In a two-stage planetary reducer, this link collects the torque of the first stage, at most 0.9 Nm at about 1,000 rpm, and feeds it to the second. With its face toward the first stage as datum, three planets, 6 mm wide, run 0.2 mm in front of it on hardened 4 x 10 mm pins, 9 mm from the axis, which it must hold; behind, four 20-tooth planets of module 0.5 and profile shift -0.3, 10 mm from the axis, fill 4.6 to 14.6 mm inside a fixed 60-tooth ring, and this stage must give 4:1. The ring's tooth tips leave 29.1 mm across, the next disc starts at 14.9 mm, and there is grease at 85 °C. The line builds 50,000 a year.

A ratio of 4:1 in a 60-tooth ring needs a sun of 60 / (4 - 1) = 20 teeth. Disc and sun make one piece: joining them would add a fit that must carry the torque and run true. Pressing and sintering form both levels at once, teeth included, and hardening makes the teeth last.

The disc is 27.5 mm across, 0.8 mm clear of the ring's teeth, and 4.5 mm thick. Its three holes are honed to 3.99 mm after hardening, so standard dowels press in tight. Each pin carries 0.9 / (3 × 0.009) = 33 N at 3.2 mm, 17 MPa in bending, so one disc is enough and the planets need no second support.

The sun is 10.2 mm long with a shift of +0.3, to match its planets, and ends 0.2 mm before the next disc. The piece has no bearing: it floats between the two sets of planets, which centre it and share the load.

The model, in CadQuery:

```python
"""First carrier."""

from math import acos, cos, degrees, pi, radians, sin, tan
import cadquery as cq

MODULE, SHIFT, BACKLASH = 0.5, 0.3, 0.03
SUN1_Z = 12
PLANET1_Z = 24
SUN2_Z = 20
PLANETS1 = 3
FACE2 = 10
FLOAT = 0.2
ORBIT1 = MODULE * (SUN1_Z + PLANET1_Z) / 2
DISC_D = 27.5
DISC1 = 4.5
DOWEL_HONED = 3.99


def polar(radius, angle):
    return radius * cos(radians(angle)), radius * sin(radians(angle))


def gear(plane, teeth, shift, backlash=BACKLASH):
    """Outline of a 20 degree involute gear, with a tooth on +x."""
    pitch, angle = MODULE * teeth / 2, radians(20)
    base, tip, root = pitch * cos(angle), pitch + MODULE * (1 + shift), pitch - MODULE * (1.25 - shift)
    half = (MODULE * (pi / 2 + 2 * shift * tan(angle)) - backlash) / (2 * pitch) + tan(angle) - angle
    start = max(base, root)
    flank = [(r, degrees(half - tan(acos(base / r)) + acos(base / r))) for r in (start, (start + tip) / 2, tip)]
    foot, top, step = flank[0][1], flank[-1][1], 360 / teeth
    outline = plane.moveTo(*polar(root, -foot))
    for mid in (k * step for k in range(teeth)):
        rising = [polar(r, mid - a) for r, a in flank]
        falling = [polar(r, mid + a) for r, a in reversed(flank)]
        if root < base:
            outline = outline.lineTo(*rising[0])
        outline = (
            outline.threePointArc(*rising[1:])
            .lineTo(*polar(tip, mid + top))
            .threePointArc(*falling[1:])
        )
        if root < base:
            outline = outline.lineTo(*polar(root, mid + foot))
        if mid < (teeth - 1.5) * step:
            outline = outline.lineTo(*polar(root, mid + step - foot))
    return outline.close()


disc = (
    cq.Workplane("XY")
    .circle(DISC_D / 2)
    .extrude(DISC1)
    .faces(">Z")
    .workplane()
    .polarArray(ORBIT1, 0, 360, PLANETS1)
    .hole(DOWEL_HONED)
)
sun = gear(cq.Workplane("XY", origin=(0, 0, DISC1)), SUN2_Z, SHIFT).extrude(FACE2 + FLOAT)

result = disc.union(sun)
```
